Under a quadcopter's hollow arm, motor leads and a light must be closed in. Take the arm's fold axis as x = 0, x outward, and z = 0 at the arm's top; the rotor axis is at x = 80 mm. The arm's open underside slopes from z −9.1 at x 8 to z −6 at x 69.5 and then runs level round a 20.4 mm motor pod. The beam spans y −6.3 to 5.6 at x 17 and ±4.2 at x 74, with 1.5 mm side walls. Bosses with 1.1 mm pilots end at (15, 1.5), z −6.4, and at (83.4, −5.9), z −6.8. A lamp lens with a 13.9 x 6.2 mm plug shines down at x 44. A fixed ear 15 mm across surrounds the fold axis, and the ground is at z −13.4. The cover sees only handling and landing knocks; 200,000 are needed each year.

This is a light lid, so I mould it in ABS as a 1.2 mm strip that follows the sloping seam and ends in a shallow cup under the pod. The cup's floor is at z −9.3, which leaves 4.1 mm to the ground and room inside for the motor's screws and leads.

Two screws hold it, one near each end, with their heads sunk in wells. Between them a thin strip could shift sideways, so two tongues at x 29 stand 1.2 mm into the arm's channel, 0.1 to 0.4 mm from its walls. The lens drops into a 14.2 x 6.4 mm window, where it can be glued. At the root the strip is cut back to a 15.6 mm circle, so it swings round the fixed ear without touching. Webs of 4 mm radius blend the strip into the cup.

The part in FreeCAD (millimetres):

```python
"""Rear left cover."""

import math
import FreeCAD as App
import Part
from FreeCAD import Vector

WALL = 1.2
DRAFT = 0.7
SIDES = (1, -1)
SMALL = dict(hole=1.6, bore=3.0)  # 1.4 mm
REAR = dict(length=80)
HUB_H = 9.1
EAR_D = 15
POD_D = 20.4
POD_SEAM = -6
POD_BOTTOM = -9.3
POD_BLEND = 4  # between the beam's flanks and the pod
LIGHT_X = 44
LIGHT_WINDOW = (14.2, 6.4)
ROOT_SCREW, POD_SCREW = (15, -1.5), (6.8, 60)  # the second as radius and angle


def centred(x, y, width, height, radius, z0, z1):
    """An upright block with rounded corners."""
    block = Part.makeBox(width, height, z1 - z0, Vector(x - width / 2, y - height / 2, z0))
    upright = [e for e in block.Edges if abs(e.tangentAt(e.FirstParameter).z) > 0.9]
    return block.makeFillet(radius, upright)


def polar(radius, angle, about=(0, 0)):
    return about[0] + radius * math.cos(math.radians(angle)), about[1] + radius * math.sin(math.radians(angle))


def pin(at, d, z0, z1, draft=DRAFT):
    """A round boss or hole, d across at z0; it narrows toward z1 by the draft."""
    height, base, way = abs(z1 - z0), Vector(*at, z0), Vector(0, 0, math.copysign(1, z1 - z0))
    if not draft:
        return Part.makeCylinder(d / 2, height, base, way)
    tip = d / 2 - height * math.tan(math.radians(draft))
    return Part.makeCone(d / 2, tip, height, base, way)


def counterbores(at, screw, outside, seat, through):
    """Wells for screw heads, from the outside to the seat, and the clearance holes beyond."""
    return [pin(at, screw["bore"] + 0.025 * abs(seat - outside), outside, seat),
            pin(at, screw["hole"], seat, through, 0)]


def beam_stations(arm):
    """x, leading side, trailing side."""
    return [(2, -4.9, 4.9), (17, -5.6, 6.3), (arm["length"] - 6, -4.2, 4.2)]


def seam_line(arm):
    return [(-30, -HUB_H), (8, -HUB_H), (arm["length"] - 10.5, POD_SEAM), (arm["length"] + 30, POD_SEAM)]


def seam_at(arm, x):
    (x0, z0), (x1, z1) = seam_line(arm)[1:3]
    return z0 + (z1 - z0) * (x - x0) / (x1 - x0)


def under_seam(arm):
    """The layer one wall thick below the seam."""
    line = seam_line(arm)
    points = [Vector(x, -30, z) for x, z in line] + [Vector(x, -30, z - WALL) for x, z in reversed(line)]
    return Part.Face(Part.makePolygon(points + points[:1])).extrude(Vector(0, 60, 0))


def cover_screws(arm):
    """Where each stands, and the height at which the two bosses meet."""
    return [(ROOT_SCREW, -6.4), (polar(*POD_SCREW, (arm["length"], 0)), POD_SEAM - 0.8)]


def pod_blends(arm, half, radius):
    """The two webs that round the corners between a beam of this half width and a pod of this radius."""
    run = math.sqrt((radius + POD_BLEND) ** 2 - (half + POD_BLEND) ** 2)
    x = arm["length"] - run
    toward_pod = -math.degrees(math.atan2(half + POD_BLEND, run))
    webs = []
    for side in SIDES:
        centre = (x, side * (half + POD_BLEND))
        on_pod, middle, on_beam = [Vector(*polar(POD_BLEND, side * angle, centre), -12)
                                   for angle in (toward_pod, (toward_pod - 90) / 2, -90)]
        lines = Part.makePolygon([on_beam, Vector(x, side * (half - 0.6), -12),
                                  Vector(x + run, side * (half - 0.6), -12), on_pod])
        arc = Part.Arc(on_pod, middle, on_beam).toShape()
        webs.append(Part.Face(Part.Wire(lines.Edges + [arc])).extrude(Vector(0, 0, 12)))
    return webs


arm = REAR

stations = beam_stations(arm)
points = [Vector(x, a - 0.12, -12) for x, a, _ in stations] + [Vector(x, b + 0.12, -12) for x, _, b in reversed(stations)]
strip = Part.Face(Part.makePolygon(points + points[:1])).extrude(Vector(0, 0, 12))
strip = strip.multiFuse(pod_blends(arm, 4.35, POD_D / 2 - 0.04)).removeSplitter()
strip = strip.common(under_seam(arm))
strip = strip.cut(pin((0, 0), EAR_D + 0.6, -12, 0, 0))

cover = pin((arm["length"], 0), POD_D, POD_SEAM, POD_BOTTOM)
cover = cover.makeFillet(0.9, [e for e in cover.Edges if e.CenterOfMass.z < POD_BOTTOM + 0.01])
cover = cover.fuse(strip).removeSplitter()
cover = cover.cut(pin((arm["length"], 0), POD_D - 2 * WALL, POD_SEAM, POD_BOTTOM + WALL))
for (at, z), base in zip(cover_screws(arm), (seam_at(arm, ROOT_SCREW[0]) - 0.5, POD_BOTTOM + WALL)):
    cover = cover.fuse(pin(at, SMALL["bore"] + 1.8, base, z, 0)).removeSplitter()
    for hole in counterbores(at, SMALL, -10.5, z - WALL, z):
        cover = cover.cut(hole)
# two tongues that enter the channel, and the light's window
tongues = [centred(29, y, 8, 1, 0.4, seam_at(arm, 25) - 0.3, seam_at(arm, 29) + 1.2) for y in (-3.15, 3.7)]
cover = cover.multiFuse(tongues).removeSplitter()
cover = cover.cut(centred(LIGHT_X, 0, *LIGHT_WINDOW, 1.5, -12, 0)).removeSplitter()

result = cover.mirror(Vector(0, 0, 0), Vector(0, 1, 0))
Part.show(result)
```
